- Middle part of a two-axis pack table: rides on the X guides and carries the whole Y axis, about 2 kg. A hand changing packs can add 35 N, up or down, at each Y end bar.
- Datum: midway between the X shafts, on top of the bearing blocks; x along travel, y back.
- Bearing blocks below: M4 threads at (±25, -84.5), (±25, -55.5), (0, 55.5), (0, 84.5).
- Y end bars above, 76 x 10 mm: M4 screws from above at (±17.5, ±90.5).
- Y bearing blocks run 4 mm above this part's top face.
- Y motor below at (0, 123): 42.3 mm square, 22 mm pilot, M3 threads on a 31 mm square.
- Belt idler above: M4 screws at (±15, -107).
- Belt clamp below: M3 threads at (±4.5, -124.9), body to y = -130.
- Optical switch above: M3 screws at (-53, 74.5) and (-34, 74.5).

Everything bolts to one face or the other, so this is a flat plate, laser-cut from 6 mm aluminium 6061 and left bare. The small, tapped and countersunk holes are drilled in a jig.

Its outline, 103 x 281 mm, follows the outermost neighbours: the belt clamp in front, the motor behind and the optical switch at the left.

The Y bearing blocks pass only 4 mm above. An M4 cap head is 4 mm high and would touch, so every screw that goes down through the plate is countersunk flush. Parts on top screw into threads cut through the 6 mm.

The end bars stand 20.5 mm outside the bearing lines. With 45 N on the harder-loaded one, the plate sees 920 N mm. Even beside the 58 x 76 mm window, where 45 mm of width is left, that is 920 / 270 = 3.4 MPa. The window saves 70 g of moving mass.

The model, in FreeCAD:

```python
"""X carriage."""

from math import pi

import FreeCAD as App
import Part
from FreeCAD import Vector


def grid(us, vs):
    return [(u, v) for u in us for v in vs]


def both(half, middle=0):
    return (middle - half, middle + half)


def square(side):
    return grid(both(side / 2), both(side / 2))


def shifted(points, by):
    return [(u + by[0], v + by[1]) for u, v in points]


CLEAR = {2: 2.4, 2.5: 2.9, 3: 3.4, 4: 4.5, 5: 5.5, 6: 6.6}
PLATE_T = 6
TRAVEL = 105
BELT_PITCH = 2
BELT_T = 1
SMALL_TEETH = 20
FLAG_T = 1
SENSOR_HOLES = grid(both(9.5), [0])
NEMA17 = dict(holes=31, pilot=22)
X_GUIDE = dict(half=70, pair=25, screw_at=14.5)
Y_GUIDE = dict(half=28, length=24, pair=17, block=(30, 24), bar=(10, 76, 26), feet=17.5)
BUMPER = 4
X_PLATE_X, X_PLATE_Y = (-58, 45), (-133, 148)
TRAY_CENTRES = 230  # for a 500 mm belt
X_MOTOR = (88, -113)
Y_MOTOR = (0, 123)
Y_IDLER = (0, Y_MOTOR[1] - TRAY_CENTRES)
IDLER_SLOTS = both(15)
CLAMP = (16, 10)
CLAMP_SCREWS = both(4.5)
FLAG_REACH = 22


def pulley_r(teeth):
    """Radius under the belt, whose middle runs on the pitch circle."""
    return teeth * BELT_PITCH / (2 * pi) - BELT_T / 2


def free_run(guide):
    """From the middle of a round guide to its end bars."""
    return TRAVEL / 2 + guide["pair"] + guide["length"] / 2 + BUMPER


BELT_BACK = pulley_r(SMALL_TEETH) + BELT_T
Y_BARS = both(free_run(Y_GUIDE) + Y_GUIDE["bar"][0] / 2)
X_BUSHINGS = [*grid(both(X_GUIDE["pair"]), [-X_GUIDE["half"]]), (0, X_GUIDE["half"])]
X_BUSHING_SCREWS = [(x, y + v) for x, y in X_BUSHINGS for v in both(X_GUIDE["screw_at"])]
Y_BAR_SCREWS = grid(both(Y_GUIDE["feet"]), Y_BARS)
Y_IDLER_SCREWS = shifted(grid(IDLER_SLOTS, [0]), Y_IDLER)
X_CLAMP_SCREWS = grid(CLAMP_SCREWS, [X_MOTOR[1] - BELT_BACK - CLAMP[1] / 2])
Y_SENSOR = (-Y_GUIDE["half"] - (Y_GUIDE["block"][0] + FLAG_T) / 2, TRAVEL / 2 + FLAG_REACH)


def block(xs, ys, zs, corner):
    """A rectangle with round corners, extruded from one height to the other."""
    height = zs[1] - zs[0]
    box = Part.makeBox(xs[1] - xs[0], ys[1] - ys[0], height, Vector(xs[0], ys[0], zs[0]))
    uprights = [e for e in box.Edges if abs(e.BoundBox.ZLength - height) < 0.01]
    return box.makeFillet(corner, uprights)


def drilled(shape, points, diameter):
    return shape.cut([Part.makeCylinder(diameter / 2, PLATE_T, Vector(x, y, 0)) for x, y in points])


def coned(shape, points, diameter, mouth):
    depth = (mouth - diameter) / 2
    return shape.cut([Part.makeCone(diameter / 2, mouth / 2, depth, Vector(x, y, PLATE_T - depth)) for x, y in points])


def countersunk(shape, points, size):
    shape = drilled(shape, points, CLEAR[size])
    return coned(shape, points, CLEAR[size], 2.24 * size)


p = block(X_PLATE_X, X_PLATE_Y, (0, PLATE_T), 6)
p = p.cut(block((-30, 28), both(38), (0, PLATE_T), 8))
p = drilled(p, [Y_MOTOR], NEMA17["pilot"] + 0.4)
p = countersunk(p, X_BUSHING_SCREWS, 4)
p = countersunk(p, X_CLAMP_SCREWS + shifted(square(NEMA17["holes"]), Y_MOTOR), 3)
p = drilled(p, Y_BAR_SCREWS + Y_IDLER_SCREWS, 4)
p = drilled(p, shifted(SENSOR_HOLES, Y_SENSOR), 3)

result = p.removeSplitter()
Part.show(result)
```
